In a robot's elbow, a thin-walled gear cup passes up to 56 N m to its hub by friction alone. The cup's boss is 32 mm across with a 16 mm bore, and eight M3 cap screws on a 24 mm circle pull it down with about 3 kN each through 3.5 mm holes. A part is wanted between the screw heads (5.5 mm across, 3 mm high) and the boss, to spread their force. Measured from the boss's end face, the hub's spigot ends 0.3 mm below it inside the bore, and the head of a fast-turning screw on the axis is 9 mm above it. The space is greased and closed for life; 1,000 are needed a year.

Under each 5.5 mm head the pressure is 3,000 N on 14.7 mm², about 200 MPa, so I choose C45 steel. A flat ring with eight holes needs no shaping beyond laser cutting.

It is 2.28 mm thick. Spreading at 45°, the force of each screw widens from 5.5 to about 10 mm at the boss, and the screws are 9.2 mm apart, so the loaded patches meet and the boss is pressed all the way round. Ring and heads together stand 5.3 mm high, which leaves 3.7 mm to the turning screw.

The outside is 32 mm like the boss, so the ring is supported right under the heads. The bore is 14 mm; the spigot below it ends short of the boss's face, so the ring cannot land on it. The holes are 3.4 mm.

The part in build123d (millimetres):

```python
"""J2 clamp ring."""

import math
from dataclasses import dataclass
from build123d import *

CLEARANCE = {3: 3.4, 4: 4.5, 5: 5.5, 6: 6.6}
PANEL = 2.28
CUP_Z = 37
CASE_END = 79.5
MOTOR_Z = 89.5


@dataclass(frozen=True)
class Reducer:
    """A strain wave cup set with its crossed roller bearing and the sizes of the pieces round it."""

    size: int
    rated: int
    peak: int
    teeth_d: float
    spline_d: float
    spline_w: float
    spline_pcd: float
    cup_length: float
    boss_d: float
    boss_bore: float
    boss_t: float
    boss_pcd: float
    screw: int
    screw_l: int
    bearing_bore: float
    bearing_d: float
    roller_pcd: float
    inner_pcd: float
    outer_pcd: float
    bearing_screw: int
    hub_d: float
    seal_d: float
    case_d: float
    pilot_d: float  # passes the long axis of the wave generator
    flange_d: float
    flange_pcd: float
    link_screw: int
    link_angles: tuple
    ratio: int = 50

    @property
    def spline_z(self):
        return CUP_Z + self.cup_length

    @property
    def flange_thread(self):
        return self.screw_l - (MOTOR_Z - CASE_END) + 2.5

    link_screws = property(lambda self: at_angles(self.inner_pcd, self.link_angles))
    inner_screws = property(lambda self: circle_of(self.inner_pcd, 8, 22.5))
    outer_screws = property(lambda self: circle_of(self.outer_pcd, 8, 22.5))
    cup_screws = property(lambda self: circle_of(self.boss_pcd, 8))
    spline_screws = property(lambda self: circle_of(self.spline_pcd, 12, 15))
    flange_screws = property(lambda self: circle_of(self.flange_pcd, 4))


J2 = Reducer(size=20, rated=25, peak=56, teeth_d=50.8, spline_d=70, spline_w=7.5, spline_pcd=62, cup_length=21.3,
             boss_d=32, boss_bore=16, boss_t=4.3, boss_pcd=24, screw=3, screw_l=16,
             bearing_bore=35, bearing_d=95, roller_pcd=66, inner_pcd=45, outer_pcd=83, bearing_screw=4,
             hub_d=60, seal_d=75, case_d=75, pilot_d=56, flange_d=81, flange_pcd=67,
             link_screw=5, link_angles=tuple(45 * k for k in range(1, 8)))
UP = (Align.CENTER, Align.CENTER, Align.MIN)


def circle_of(pcd, count, start=0):
    return at_angles(pcd, [start + 360 * k / count for k in range(count)])


def at_angles(pcd, angles):
    return [(pcd / 2 * math.cos(math.radians(a)), pcd / 2 * math.sin(math.radians(a))) for a in angles]


CLAMP_RING_T = PANEL
j = J2

with BuildPart() as ring:
    Cylinder(j.boss_d / 2, CLAMP_RING_T, align=UP)
    Hole(j.boss_bore / 2 - 1)
    with Locations(*j.cup_screws):
        Hole(CLEARANCE[j.screw] / 2)

result = ring.part
```
